Mains, generator and house cables meet at a twelve-way terminal strip in a transfer switch: 230/400 V, 35 A a way, 4 kV surges. Design its insulating body, 3,000 a year.

Each way has a brass link, 9.8 × 26 × 1.52 mm, with a 2.4 mm centre hole for a 2.2 × 6.5 mm tapping screw. Two M4 terminal screws sit 17 mm apart on each link. Their ends reach 6.7 mm below it, and with lugs fitted their heads stand up to 8 mm above its underside. They are tightened to 1.2 N·m. Between ways keep 5.5 mm through air and 6.3 mm over surfaces.

From the strip's centre, x along it, the steel plate behind has M4 threads at -78, -7 and 78, 7. A flat clear cover goes over the heads, with small screws at -78, 7 and 78, -7. There are 170 mm free along the strip. The air inside may reach 55 °C, and a hot terminal must not set the body alight.

Twelve live links side by side need walls between them, and a moulding gives all of them in one piece. PBT-GF30 V0 insulates, stays stiff when warm and is self-extinguishing. Every pocket opens to the front with 0.5° draft, so the mould needs no slides.

The ways are at 12 mm pitch. Barriers about 1.5 mm thick stand 12 mm above the links' seat and run almost 3 mm past the links' ends. The shortest way round is 2.9 + 1.7 + 2.9 = 7.5 mm, above both limits. The barriers also stop a link turning: 1,200 / 26 = 46 N at each end.

The links sit 14 mm up. Below them the body is hollow down to a 2 mm floor, which keeps the walls thin and leaves 5.3 mm under the screw ends. A post in each way takes the link's own screw.

The top is at 26 mm, 4 mm above the highest screw head, so the cover lies flat. Plate screws and cover posts share the two end feet, set diagonally.

The model, in CadQuery:

```python
"""Terminal base."""

import cadquery as cq

DRAFT, WALL = 0.5, 2
WAYS = 12
WAY_PITCH = 12
STRIP_Z = 84
WAY_XS = [(i - (WAYS - 1) / 2) * WAY_PITCH for i in range(WAYS)]
STRIP_L, STRIP_W, STRIP_H, LINK_SEAT, STRIP_END = 166, 32, 26, 14, 78
LINK_W, LINK_L = 9.8, 26
STRIP_SCREWS = [(s * STRIP_END, STRIP_Z + s * 7) for s in (-1, 1)]
COVER_POSTS = [(s * STRIP_END, -s * 7) for s in (-1, 1)]


def places(z0, z1, at):
    """Points on a workplane at z0 that faces z1."""
    side = 1 if z1 > z0 else -1
    plane = cq.Plane(origin=(0, 0, z0), xDir=(1, 0, 0), normal=(0, 0, side))
    return cq.Workplane(plane).pushPoints([(x, side * y) for x, y in at])


def block(w, h, z0, z1, at=((0, 0),), draft=0):
    """Rectangles sketched at z0 and extruded to z1, narrowing by the draft."""
    return places(z0, z1, at).rect(w, h).extrude(abs(z1 - z0), combine=False, taper=draft)


def disc(d, z0, z1, at=((0, 0),), draft=0):
    """Round bosses or holes of diameter d at z0, narrowing by the draft toward z1."""
    return places(z0, z1, at).circle(d / 2).extrude(abs(z1 - z0), combine=False, taper=draft)


ways = [(x, 0) for x in WAY_XS]
result = (
    block(STRIP_L, STRIP_W, 0, WALL)
    .union(block(WAYS * WAY_PITCH + 2.6, STRIP_W, WALL, STRIP_H, draft=DRAFT))
    .cut(block(LINK_W + 0.7, STRIP_W + 2, STRIP_H, LINK_SEAT, ways, DRAFT))  # leaves the barriers
    .cut(block(LINK_W, LINK_L - 2, LINK_SEAT, WALL, ways, DRAFT))
    .cut(block(LINK_W, 4, LINK_SEAT, WALL, [(x, s * STRIP_W / 2) for x in WAY_XS for s in (-1, 1)], DRAFT))
    .union(disc(5.4, WALL, LINK_SEAT, ways, DRAFT))
    .cut(disc(1.8, LINK_SEAT - 7, LINK_SEAT, ways))
    .union(disc(5.4, WALL, STRIP_H, COVER_POSTS, DRAFT))
    .cut(disc(1.85, STRIP_H, STRIP_H - 7, COVER_POSTS, DRAFT))
    .cut(disc(4.5, 0, WALL, [(x, z - STRIP_Z) for x, z in STRIP_SCREWS]))
)
```
